When a 2.9 kg walking robot drops to its knees, the front of the thigh and the knee servo hit the floor. This part takes that contact. Heights are z in mm, from the hip axis down; x is measured from the thigh's middle.

- It mounts on a flat aluminium face, 34 wide, from z = −38 to −82 and 2 thick.
- Screws, 2.2 mm thread-forming and 6.5 long, come through that sheet from behind at x = ±8, z = −49.
- Four button heads stand 1.4 proud of the face at x = ±6, z = −62 and −78.
- The knee servo, 34 wide, continues below the face to z = −107, with its front 2 behind the face.
- The shank's front edge begins at z = −108 when the leg is straight.
- Load: the robot's full weight, 28 N, on one knee.
- Ten a year, the same for left and right.

A guard with a hollow back and a sloping front, ten times a year, suits powder-printed PA12: it needs no tool, and nylon takes knocks without denting.

The cover is 32 mm wide and runs from z = −38 to −106, over nearly all of the knee servo and 2 mm short of the shank. Its front rises from 5 mm at the top to a rounded crease of 10 mm at z = −65, and falls to 7 mm at the end.

The top stays solid down to z = −54, so that the two screws have material to bite. Their 1.7 mm pilots are 5.5 mm deep; the screws enter 4.5 mm after the sheet. Below that the cover is a shell with 1.6 mm walls, which clears the four screw heads. The shell's whole back is open, so loose powder falls out.

It is symmetrical, and fits either leg.

The part in CadQuery (millimetres):

```python
"""Thigh cover. A creased guard over thigh and knee; its back lies on y = 0."""

import cadquery as cq

SMALL_PILOT = 1.7
THIGH = 95
THIGH_WEB_TOP = -38
COVER_W, COVER_WALL, COVER_SCREW = 32, 1.6, (8, -49)
COVER_PROFILE = ((5, THIGH_WEB_TOP), (10, -65), (7, -THIGH - 11))  # (height above the web, z)


def prism(width, *corners):
    """A polygon in (y, z), extruded to width about x = 0; a corner's third number is its radius."""
    body = cq.Workplane("YZ").polyline([corner[:2] for corner in corners]).close().extrude(width / 2, both=True)
    for y, z, radius in (corner for corner in corners if len(corner) == 3):
        body = body.edges(cq.selectors.NearestToPointSelector((0, y, z))).fillet(radius)
    return body


(top_h, top), (crease_h, crease), (end_h, end) = COVER_PROFILE
screws = [(s * COVER_SCREW[0], COVER_SCREW[1]) for s in (-1, 1)]
wall, hollow = COVER_WALL, COVER_SCREW[1] - 5
hollow_h = top_h + (crease_h - top_h) * (hollow - top) / (crease - top)

cover = prism(COVER_W, (0, top), (-top_h, top, 2), (-crease_h, crease, 12), (-end_h, end, 4), (0, end))
cover = cover.cut(  # hollow below its screws
    prism(
        COVER_W - 2 * wall,
        (0, hollow),
        (wall - hollow_h, hollow),
        (wall - crease_h, crease, 6),
        (wall - end_h, end + wall, 2.4),
        (0, end + wall),
    )
)
cover = cover.cut(cq.Workplane("XZ").pushPoints(screws).circle(SMALL_PILOT / 2).extrude(5.5))

result = cover
```
